A cage of two steel hoops protects the engine of our bank mower from branches. Two cross members, side by side, hold the hoops apart at the top. Design the cross member; we build 600 a year.

The hoops are tubes 36 mm in diameter. Where your part meets them they run level and parallel, with centre lines 880 mm apart, and the part's own axis lies in the plane of those centre lines. Nothing may stand above the hoops, where it would catch branches.

The worst case is a branch that pushes sideways on one hoop's top with 500 N. The hoops' feet give little stiffness, so the top corners hold the cage square: each end of your part sees about 66 N m of bending, besides 125 N along it. It lives outdoors, above a hot engine.

Bending at the ends decides this part, and it can come from any side, so a round tube suits it. I use the hoops' own diameter, 36 mm, the largest that stays level with them. With a 1.5 mm wall the section is 1,346 mm³, and 66,000/1,346 = 49 MPa, far below the 235 of S235.

The tube is sawn, and its ends are coped on the mill to fit round the hoops, for a weld all the way round. A full cope would end in thin points that burn away. The ends therefore stop 10.8 mm short of the hoops' centre lines, and the gap left at top and bottom is about 3 mm at most, which the weld fills.

Both ends are closed by welding, so a 4 mm hole in one wall lets hot gas out. The tie is coated with the finished cage.

The model, in CadQuery:

```python
"""Cage tie. x runs along it, z along the level hoops, and y points up, so the vent is underneath."""

import cadquery as cq

CAGE_D = 36
CAGE_WALL = 1.5
CAGE_Y = 440
COPE_SHORT = 0.3  # a coped end stops this share of the hoop's diameter short of its centre line
d = CAGE_D
wall = CAGE_WALL
half = CAGE_Y
hoop_d = CAGE_D

tube = (
    cq.Workplane("YZ")
    .circle(d / 2)
    .circle(d / 2 - wall)
    .extrude(half - COPE_SHORT * hoop_d, both=True)
)
hoops = (
    cq.Workplane("XY")
    .pushPoints([(-half, 0), (half, 0)])
    .circle(hoop_d / 2 + 0.1)
    .extrude(d, both=True)
)
tube = tube.cut(hoops)
tube = tube.cut(cq.Workplane("XZ").circle(2).extrude(d))  # vent

result = tube
```
